The hub carries a holding brake's torque from its friction disc to the motor shaft, while the disc floats a few tenths of a millimetre along it.

Datum: the hub's front end, z rearward.
- Shaft: knurled seat 12 mm across, z 0 to 5, pressed on from the rear; behind it the shaft is 11.8 mm.
- Friction disc: phenolic, its boss 25 mm outside, on the hub from z = 1.65 to 5.35. It will be cut to match the hub with 0.04 mm of play all round. It is slid on by hand from the rear.
- Armature: its face comes to z = 5.65. Scatter, float and wear can take 0.56 mm of that distance.
- Stator: its 23.1 mm bore surrounds the hub up to z = 1.1.

Allow 2 Nm, and 8,000 rpm with the disc free. Dry, warm, some lining dust. 10,000 a year.

Teeth are cheap in a powder die and dear on a cutter, so the hub is sintered steel with its spline pressed in. Only the bore and the nose are turned afterwards.

Twelve teeth, 2.6 mm wide, stand between diameters of 18.8 and 21.6 mm. The tips clear the stator's bore by 0.75 mm all round. At a radius of 10.1 mm, 2 Nm puts 16.5 N on each tooth if all share it. Over about 0.8 × 2.8 mm of flank that is 7 MPa, mild for a phenolic disc.

The hub is 5 mm long and ends 0.65 mm before the armature, just more than the 0.56 mm that can be lost.

The bore is 11.95 mm for the knurled 12 mm seat, with a small chamfer at the front. At the rear the tooth tips have a 0.5 mm chamfer, so the disc finds its way on by hand.

The part in build123d (millimetres):

```python
"""Brake hub."""

from math import cos, radians, sin, sqrt
from build123d import *

LEAD = 0.3  # lead-in chamfers
HUB_SEAT = 12  # knurled
SPLINES = 12
SPLINE_TIP = 21.6
SPLINE_ROOT = 18.8
SPLINE_W = 2.6
SPLINE_LEAD = 0.5
HUB_L = 5


def turn(point, angle):
    x, y = point[:2]
    return (x * cos(radians(angle)) - y * sin(radians(angle)), x * sin(radians(angle)) + y * cos(radians(angle)), *point[2:])


def outline_of(points, plane=Plane.XY):
    """A polygon whose corners are (x, y) or (x, y, radius)."""
    with BuildSketch(plane) as sketch:
        Polygon(*[p[:2] for p in points], align=None)
        for radius in {p[2] for p in points if len(p) > 2}:
            corners = [Vector(p[:2]) for p in points if p[2:] == (radius,)]
            fillet([v for v in sketch.vertices() if any((Vector(v) - c).length < 1e-4 for c in corners)], radius)
    return sketch.sketch


def half_section(points):
    """(radius, z) points, to revolve about z."""
    return outline_of(points, Plane.XZ)


def spline_points(play=0):
    half, root, tip = SPLINE_W / 2 + play, SPLINE_ROOT / 2 + play, SPLINE_TIP / 2 + play
    foot, top = sqrt(root**2 - half**2), sqrt(tip**2 - half**2)
    return [turn(p, k * 360 / SPLINES) for k in range(SPLINES) for p in ((foot, -half, 0.3), (top, -half, 0.3), (top, half, 0.3), (foot, half, 0.3))]


HUB_BORE, HUB_LEAD = HUB_SEAT - 0.05, LEAD / 2
HUB_NOSE = [(SPLINE_TIP / 2 - SPLINE_LEAD, HUB_L), (SPLINE_TIP / 2 + SPLINE_LEAD, HUB_L - 2 * SPLINE_LEAD)]

with BuildPart() as hub:
    extrude(outline_of(spline_points()), amount=HUB_L)
    revolve(half_section([(HUB_BORE / 2 + HUB_LEAD, 0), (HUB_BORE / 2, HUB_LEAD), (HUB_BORE / 2, HUB_L), *HUB_NOSE, (HUB_NOSE[-1][0], 0)]), Axis.Z, mode=Mode.INTERSECT)

result = hub.part
```
